This part sets the oil resistance of a prosthetic ankle in one direction. It turns in a stepped bore, and oil enters or leaves it through a 2 mm port in the bore's side. Distances are along the bore from the port's axis.

- Bore: 6.5 mm from 3.5 mm ahead to 4.7 mm behind, then a ramp to 7.5 mm, open at the rear.
- A fixed 2.5 mm cross pin lies 7.8 mm behind, 3.25 mm off the bore's axis, opposite the port. It must hold the part against 120 bar and end its turn under 2 N m.
- Ahead lies a 4 mm check ball. In one valve it must seal on this part, centred 4.6 mm ahead. In the other, its 2.2 mm spring stands in this part, with its foot 1.4 mm behind. A 1.5 mm pin, 5 mm long, stands inside the spring on the same floor and stops the ball.
- At 10.6 cm³/s: from 5 bar or less to 55 bar or more, in at least six readable steps.
- Set from the rear with a 4 mm hexagon key, and read against a dot beside the bore, on the cross pin's side; rear end at most 18 mm behind.
- 3,000 a year.

Resistance comes from one small hole at a time. Eight radial orifices, 0.8 down to 0.4 mm, lead from the port into a blind 3 mm bore. With a flow coefficient of 0.7 they drop about 4 to 60 bar. They stand 35° apart, or 2 mm round the 6.49 mm stem, so the port uncovers the next hole as the last one shuts.

The stem is ground, to leave only 0.01 mm of play in the bore. Where oil enters by the port, it pushes the stem away, and the whole play opens round the port. With 0.03 mm of play and an oil of 20 mPa s, about 2 cm³/s would slip past the 0.4 mm hole, and the hardest setting would give about 40 bar, not 55. With 0.01 mm the leak is about 0.1 cm³/s, and the hardest setting gives about 59 bar. At 0.015 mm it still gives about 56, so the stem is ground to within 0.002 mm either way, and the bore's designer is asked to hone the bore to 6.5 mm within 0.003 mm either way.

The mouth of the 3 mm bore seats the ball or takes the spring, so one part serves both valves. An O-ring groove behind the orifices seals the stem.

The cross pin runs in a 2.6 mm groove whose walls hold the plug against the oil. The groove's floor is round except for a nose 1.5 mm high, whose flanks meet the pin at the softest and hardest settings. Eight ticks on the rear face show the setting, round a broached 4 mm socket.

Stainless 303 turns and drills cleanly, which matters with 0.4 mm holes.

CAD program (CadQuery, mm):

```python
"""Valve plug. Rotary plug with a ring of orifices; z runs to the rear, and the port's axis is at z = 1.5. Places named VALVE_, _X or _END count forward instead. The mouth of its bore seats a ball or holds a spring."""

from math import acos, cos, radians, sin, sqrt, tan
import cadquery as cq

SMALL_GROOVE_W = 2
VALVE_REAR = -16.5
VALVE_HEAD_BORE, VALVE_BORE, VALVE_STEP, VALVE_END, VALVE_PLAY, PLUG_GAP = 7.5, 6.5, -6.2, 2, 0.01, 0.25  # the stem is ground to this play, so that little oil slips past the orifices
VALVE_RAMP = (VALVE_HEAD_BORE - VALVE_BORE) / 2 / tan(radians(30))  # leads the plug's seal into its bore
VALVE_KEY, VALVE_KEY_DEPTH, CHIP_ROOM = 4, 3, 0.5  # for a 4 mm hexagon key
VALVE_SEAL_X, VALVE_GROOVE_D = -4.7, 4.1
PORT_X = -1.5
ORIFICES = (0.8, 0.7, 0.65, 0.6, 0.55, 0.5, 0.45, 0.4)
ORIFICE_STEP = 35
SETTING = 3
TICK_R = 2.7
TICK_DEPTH = 0.2
KEEPER_X = -9.3
KEEPER_D = 2.5
KEEPER_PLAY = 0.05
CAM_R = 1.9
CAM_NOSE_R = 3.4
CAM_LEAD = 2
KEEPER_GROOVE_W = KEEPER_D + 2 * KEEPER_PLAY
BALL_D, BALL_LIFT, CHAMBER_D, CHAMBER_END, SEAT_D = 4, 0.6, 5, 5.4, 3
CHECK_SPRING_D, CHECK_SPRING_WIRE = 2.2, 0.2
LIFT_PIN_L = 5
BALL_SEATED, BALL_IN_SPRING = (sqrt(BALL_D**2 - d**2) / 2 for d in (SEAT_D, CHECK_SPRING_D - 2 * CHECK_SPRING_WIRE))
BALL_X = (CHAMBER_END + (CHAMBER_D - SEAT_D) / 2 / tan(radians(59)) - BALL_SEATED, VALVE_END - PLUG_GAP + BALL_SEATED)
SEAT_END = BALL_X[1] + BALL_D / 2 + BALL_LIFT + LIFT_PIN_L
CHECK_SPRING_L = SEAT_END - BALL_X[1] - BALL_IN_SPRING
CHECK_SPRING_X = (BALL_X[0] - BALL_IN_SPRING - CHECK_SPRING_L, SEAT_END - CHECK_SPRING_L)
PLUG_BORE_L = VALVE_END - PLUG_GAP - CHECK_SPRING_X[0]
PLUG_D, PLUG_HEAD_D, PLUG_TIP, PLUG_STEP = VALVE_BORE - VALVE_PLAY, VALVE_HEAD_BORE - 0.1, PLUG_GAP - VALVE_END, VALVE_RAMP - VALVE_STEP + 0.1
PLUG_STEM = [(PLUG_D - 0.6, PLUG_TIP), (PLUG_D, PLUG_TIP + 0.8), (PLUG_D, PLUG_STEP), (PLUG_HEAD_D, PLUG_STEP)]
PLUG_HEAD = [(PLUG_HEAD_D - 1.2, -VALVE_REAR), (PLUG_HEAD_D, -VALVE_REAR - 0.6)]


def turned(*outline):
    """A half section through points (diameter, z), revolved about the z axis."""
    return cq.Workplane("XZ").polyline([(d / 2, z) for d, z in outline]).close().revolve(360, (0, 0), (0, 1))


def orifice_angle(k):
    return (k - SETTING) * ORIFICE_STEP


def stop_cam():
    """The floor of the groove for the cross pin (the keeper): round but for a nose, whose flanks meet the pin at the softest and at the hardest setting."""
    half = radians((360 - ORIFICE_STEP * (len(ORIFICES) - 1)) / 2 + CAM_LEAD)
    nose_half = half - acos(CAM_R / CAM_NOSE_R)
    flank = (CAM_R * cos(half), CAM_R * sin(half))
    nose = (CAM_NOSE_R * cos(nose_half), CAM_NOSE_R * sin(nose_half))
    return (
        cq.Workplane("XY", origin=(0, 0, -KEEPER_X - KEEPER_GROOVE_W / 2))
        .moveTo(flank[0], -flank[1])
        .lineTo(nose[0], -nose[1])
        .threePointArc((CAM_NOSE_R, 0), nose)
        .lineTo(*flank)
        .threePointArc((-CAM_R, 0), (flank[0], -flank[1]))
        .close()
        .extrude(KEEPER_GROOVE_W)
        .rotate((0, 0, 0), (0, 0, 1), orifice_angle((len(ORIFICES) - 1) / 2))
    )


def key_socket(af, depth):
    """A broached hexagon socket with its pilot hole, from z = 0 down."""
    pilot = cq.Workplane("XY").circle(af / 2).extrude(-(depth + CHIP_ROOM))
    return cq.Workplane("XY").polygon(6, af / cos(radians(30))).extrude(-depth).union(pilot)


tick_end = (
    cq.Workplane("YZ")
    .polyline([(0, 0), (-TICK_DEPTH, 0), (0, -TICK_DEPTH)])
    .close()
    .revolve(180, (0, 0), (0, 1))
)
tick = (
    cq.Workplane("YZ")
    .polyline([(TICK_DEPTH, 0), (-TICK_DEPTH, 0), (0, -TICK_DEPTH)])
    .close()
    .extrude(-TICK_R)
    .union(tick_end)
    .translate((-TICK_R, 0, -VALVE_REAR))
)

seal_groove = (
    cq.Workplane("XY", origin=(0, 0, -VALVE_SEAL_X - SMALL_GROOVE_W / 2))
    .circle(VALVE_HEAD_BORE / 2)
    .circle(VALVE_GROOVE_D / 2)
    .extrude(SMALL_GROOVE_W)
)
keeper_groove = (
    cq.Workplane("XY", origin=(0, 0, -KEEPER_X - KEEPER_GROOVE_W / 2))
    .circle(VALVE_HEAD_BORE / 2)
    .extrude(KEEPER_GROOVE_W)
    .cut(stop_cam())
)
bore = cq.Workplane("XY", origin=(0, 0, PLUG_TIP)).circle(SEAT_D / 2).extrude(PLUG_BORE_L)

plug = (
    turned((0, PLUG_TIP), *PLUG_STEM, *PLUG_HEAD[::-1], (0, -VALVE_REAR))
    .cut(seal_groove)
    .cut(keeper_groove)
    .cut(bore)
)
for k, size in enumerate(ORIFICES):
    orifice = cq.Workplane("YZ", origin=(0, 0, -PORT_X)).circle(size / 2).extrude(VALVE_BORE)
    plug = plug.cut(orifice.rotate((0, 0, 0), (0, 0, 1), orifice_angle(k)))
    plug = plug.cut(tick.rotate((0, 0, 0), (0, 0, 1), orifice_angle(k)))
plug = plug.cut(key_socket(VALVE_KEY, VALVE_KEY_DEPTH).translate((0, 0, -VALVE_REAR)))

result = plug
```
